Top plate of a tilting work table, 12 a year. Two robots trim plastic parts on it. Positions are from the table's middle.

- It lies on nine 90 mm square steel pads, 15 mm thick and tapped M8 through, at x = 0 and ±680, y = 0 and ±440.
- The frame under the pads is of 100 mm wide tubes centred on those same lines.
- Fixtures and parts weigh up to 800 N, spread over the plate, and need up to 1.3 x 0.85 m. Nothing may stand proud of the top.
- Fixtures locate on 16 mm pegs at (-300, 0), (-300, ±415), (200, 0), (200, ±415), (470, 0) and (10, ±200).
- Offcuts must fall through and not settle on the frame.
- Air rams lift the table, so weight counts. Operators handle its edges.

Weight and falling offcuts both ask for holes, and the frame shows where they can go. I cut four windows of 566 x 326 mm with 30 mm corners, one in each bay. The ribs left between and around them overlap the tubes by 2 to 12 mm, so an offcut that drops through misses the frame.

The plate is 1480 x 980 x 15 mm in 6061 aluminium. With its windows it weighs 29 kg; without them it would be 59, and in steel of the same thickness the windowed plate would be 84.

Nine M8 screws hold it to the pads. Their heads sink into 28 mm counterbores 8 mm deep, flush with the top, and 7 mm of plate stays under each head. Nine 16 mm holes take the pegs.

It is routed from flat tooling plate on a vacuum table, which needs no tooling of its own for 12 a year. All long edges are chamfered 0.4 mm for the hands.

CAD program (CadQuery, mm):

```python
"""Fixture plate."""

import cadquery as cq

EDGE_BREAK = 0.4  # chamfer along the outline and the windows, on both faces
TABLE = (1480, 980)
TABLE_THICK = 15
TABLE_TUBE = (100, 60)
TABLE_FRAME = (1460, 980)
TABLE_PADS = [(i * (TABLE_FRAME[0] - TABLE_TUBE[0]) / 2, j * (TABLE_FRAME[1] - TABLE_TUBE[0]) / 2) for i in (-1, 0, 1) for j in (-1, 0, 1)]
TABLE_DOWELS = [(x, y) for x in (-300, 200) for y in (-415, 0, 415)] + [(470, 0), (10, 200), (10, -200)]

windows = (
    cq.Workplane("XY")
    .rarray(680, 430, 2, 2)
    .rect(566, 326)
    .extrude(TABLE_THICK)
    .edges("|Z")
    .fillet(30)
)

plate = (
    cq.Workplane("XY")
    .box(*TABLE, TABLE_THICK, centered=(True, True, False))
    .edges("|Z")
    .fillet(6)
    .cut(windows)
    .faces("|Z")
    .edges()
    .chamfer(EDGE_BREAK)
)

plate = (
    plate.faces(">Z")
    .workplane(origin=(0, 0, TABLE_THICK))
    .pushPoints(TABLE_PADS)
    .cboreHole(9, 28, 8)
    .faces(">Z")
    .workplane(origin=(0, 0, TABLE_THICK))
    .pushPoints(TABLE_DOWELS)
    .hole(16)
)

result = plate
```
